A hand lever drives the carriage of a potato press; positions are from its pivot, at rest, with the handle up. The pivot is an 8 mm pin between two iron ears 14.3 mm apart. Two links hold the tail by another 8 mm pin, 67 mm behind and 64 mm below. Two springs pull down with up to 176 N each, 98 mm behind, 66 mm below and 23.5 mm either side, on a third 8 mm pin. A tubular handle with a 21.05 mm spigot, 22 mm long, leans 9.5 degrees forward on an axis offset 5 mm ahead, its shoulder 47 mm out. A rubbery stop, 13 mm across, has its top 14 mm below and its centre 16 mm behind. The lever turns 72 degrees forward, under up to 320 N at the hand, 267 mm out. Make 1,500 a year for a wet kitchen.

One casting can join all these points, and ductile iron suits it because the pressed-in handle stretches the socket and the handle will get knocked. It is sand cast on its middle plane, then powder coated.

The body is an arched plate, nominally 12 mm thick and about 50 mm deep or more. The hand's 320 × 267 mm = 85 N·m gives under 20 MPa there. Pivot and link hubs are faced to 14 mm, which leaves 0.3 mm between the ears. The spring boss is 38 mm wide, so it supports its pin to within 4.5 mm of each spring's centre.

The handle's socket is bored 21 mm, a press fit for the spigot, and 23 mm deep, so the handle seats on its shoulder. About 5 mm of wall surrounds it. Behind the pivot the underside is flat at 14 mm down, where the heel meets the stop.

The part in CadQuery (millimetres):

```python
"""Lever."""

from math import radians, tan
import cadquery as cq

STOCK, DRAFT = 2, 2  # machining stock and draft of the iron castings
SPRING_X = -28
CARRIAGE_Z = 399
PLATE_T = 8
BUMPER_H = 6
PIVOT_X = 70
PIVOT_Z = 427
PIVOT_D = 8
LINK_TOP = (3, 363)
LINK_EYE, ANCHOR = (LINK_TOP[0] - PIVOT_X, LINK_TOP[1] - PIVOT_Z), (SPRING_X - PIVOT_X, -66)
LEVER_T, HUB_W, ANCHOR_W = 12, 14, 38
HEEL_Z = CARRIAGE_Z + PLATE_T + BUMPER_H - PIVOT_Z  # at rest the heel lies on the bumper
ARCH_BACK, ARCH_THROAT = [(4, 44), (-70, 22), (-108, -62)], [(-58, -63), (-47, -40), (-27, HEEL_Z)]
TAIL, CHIN = [(-108, -76), (-58, -74)], [(-13, HEEL_Z), (13, -12), (13, 30)]
LEVER_NECK, LEVER_PAD = [(-24, 20), (10, 20), (10, 42), (-24, 41)], [(-56, 17), (-26, 17), (-26, 39), (-56, 28)]
LEAN, HANDLE_OFFSET = 9.5, 5
CUP_R, CUP_FROM, CUP_TO = 15.5, 20, 47
CUP_BORE, CUP_DEPTH = 21, 23  # the handle is pressed in
HANDLE_AXIS = cq.Location((0, 0, 0), (0, 1, 0), LEAN) * cq.Location((HANDLE_OFFSET, 0, 0))


def round_corner(sketch, corner, radius):
    """Round the corner of the sketch that lies nearest to the given point."""
    nearest = cq.selectors.NearestToPointSelector((*corner, 0))
    return sketch.reset().vertices(nearest).fillet(radius).reset()


def drafted(sketch, height, taper):
    """A plate on z = 0 whose sides lean inwards by the taper."""
    foot = sketch.reset().faces().val().outerWire()
    top = foot.offset2D(-height * tan(radians(taper)), "intersection")[0]
    return cq.Workplane(obj=cq.Solid.makeLoft([foot, top.moved(cq.Location((0, 0, height)))]))


def post(radius, height, edge=2, root=3):
    """A round cast boss on z = 0: drafted, rounded at its top and blended at its root."""
    top = radius - height * tan(radians(DRAFT))
    side = cq.Sketch().polygon(
        [(0, -1), (radius + root, -1), (radius + root, 0), (radius, 0), (top, height), (0, height), (0, -1)]
    )
    side = round_corner(side, (radius, 0), root)
    side = round_corner(side, (top, height), edge)
    return cq.Workplane("XZ").placeSketch(side).revolve(360, (0, 0, 0), (0, 1, 0))


def lever_casting():
    # one half of the lever, lying flat on its middle plane
    arch = (
        cq.Sketch()
        .arc(*ARCH_BACK)
        .segment(TAIL[0])
        .segment(TAIL[1])
        .segment(ARCH_THROAT[0])
        .arc(*ARCH_THROAT)
        .segment(CHIN[0])
        .segment(CHIN[1])
        .segment(CHIN[2])
        .close()
        .assemble()
    )
    for corner in (*TAIL, CHIN[1]):
        arch = round_corner(arch, corner, 8)
    half = drafted(arch, LEVER_T / 2, 4).faces(">Z").edges().fillet(1.5)

    for outline, high in ((LEVER_NECK, 4), (LEVER_PAD, 1.5)):
        raised = cq.Sketch().polygon([*outline, outline[0]]).vertices().fillet(4)
        half = half.union(drafted(raised, high + 1, 30).translate((0, 0, LEVER_T / 2 - 1)))
    for (x, z), radius, width in (((0, 0), 10, HUB_W), (LINK_EYE, 7, HUB_W), (ANCHOR, 8, ANCHOR_W)):
        boss = post(radius, (width - LEVER_T) / 2 + STOCK, 0.8, 1.2)
        half = half.union(boss.translate((x, z, LEVER_T / 2)))

    # both halves, stood upright
    body = half.mirror("XY", union=True).rotate((0, 0, 0), (1, 0, 0), 90)

    profile = (
        cq.Sketch()
        .polygon(
            [
                (0, CUP_FROM - 0.8),
                (CUP_R, CUP_FROM + 0.4),
                (CUP_R, CUP_TO + STOCK - 0.4),
                (0, CUP_TO + STOCK + 0.8),
                (0, CUP_FROM - 0.8),
            ]
        )
        .vertices(">X")
        .fillet(3)
        .reset()
    )
    cup = cq.Workplane("XZ").placeSketch(profile).revolve(360, (0, 0, 0), (0, 1, 0))
    return body.union(cq.Workplane(obj=cup.val().moved(HANDLE_AXIS)))


lever = lever_casting()
for (x, z), width in (((0, 0), HUB_W), (LINK_EYE, HUB_W), (ANCHOR, ANCHOR_W)):
    eye = cq.Workplane("XZ", origin=(x, 0, z))
    lever = lever.cut(eye.circle(PIVOT_D / 2).extrude(ANCHOR_W, both=True))
    for side in (-1, 1):
        lever = lever.cut(eye.workplane(offset=side * width / 2).circle(12).extrude(side * 10))

mouth = cq.Workplane(cq.Plane(HANDLE_AXIS)).workplane(offset=CUP_TO)
lever = lever.cut(mouth.circle(CUP_R + 1).extrude(10))
lever = lever.cut(mouth.circle(CUP_BORE / 2).extrude(-CUP_DEPTH))

result = lever
```
